- Centres the upper end of a coil spring under the shaking box of a vibrating screen, and keeps the spring from fretting on the box's painted steel.
- Datum: the spring's axis and the flat underside of the steel beam above it.
- Beam: flat over a width of 88 mm.
- Spring: 8 mm wire, 70 mm outside, 54 mm bore, with a ground end.
- An M10 rod hangs from the beam along the axis. A nut on it, with a washer 30 mm across, holds this part up against the beam.
- Load: 150 kg on four springs, or 368 N each. Running up, the box surges 6 mm vertically and 5 mm sideways, at 29 N/mm, and 40 kg of workpieces at one end of the machine add 220 N to a spring, which brings the load to about 770 N. In steady running it shakes about 1 mm each way at 24 Hz.
- Water and media dust are about.
- 240 a year.

Steel wire that shakes against painted steel soon rubs through to rust, so a plastic seat goes between them. Acetal slides well on steel and hardly swells in water. The part is round throughout, and 240 a year do not pay for a mould, so it is turned from bar.

A flange 78 mm across and 6 mm thick carries the spring, with 4 mm to spare all round, and fits on the beam's 88 mm flat. Even 770 N on the ring under the coil, about 1,560 mm², is only 0.5 N/mm².

The plug is 53 mm across for the 54 mm bore. It is straight for 8 mm only, the height of one wire, so it guides the end coil and no other. From there it tapers to 46 mm over the next 10 mm, which keeps it clear of the coils that sway when the box surges sideways.

The flat tip takes the 30 mm washer, and an 11 mm bore passes the rod.

The part in CadQuery (millimetres):

```python
"""Spring seat. The upper seat, which the tie rod's nut holds against the beam.

Drawn upside down: z = 0 lies on the beam's underside, and z points down along the spring's axis.
"""

import cadquery as cq

CHAMFER = 0.5
CLEAR = {4: 4.5, 5: 5.5, 6: 6.6, 8: 9, 10: 11, 12: 13}  # clearance holes
SPRING_D = 70
SPRING_WIRE = 8
PAD_D, PAD_THICK, CONE_PLAY, CONE_FROM, CONE_TO, CONE_TIP_D = 78, 6, 1, 14, 24, 46  # the seat at each end of a spring
CONE_D = SPRING_D - 2 * SPRING_WIRE - CONE_PLAY

bore = CLEAR[10]

section = [(0, 0), (PAD_D / 2, 0), (PAD_D / 2, PAD_THICK), (CONE_D / 2, PAD_THICK), (CONE_D / 2, CONE_FROM), (CONE_TIP_D / 2, CONE_TO), (0, CONE_TO)]
seat = (
    cq.Workplane("XZ")
    .polyline(section)
    .close()
    .revolve(360, (0, 0, 0), (0, 1, 0))
    .edges("%CIRCLE")
    .edges(cq.selectors.RadiusNthSelector(-1))
    .chamfer(CHAMFER)
    .faces(">Z")
    .workplane(origin=(0, 0, CONE_TO))
    .hole(bore)
)

result = seat
```
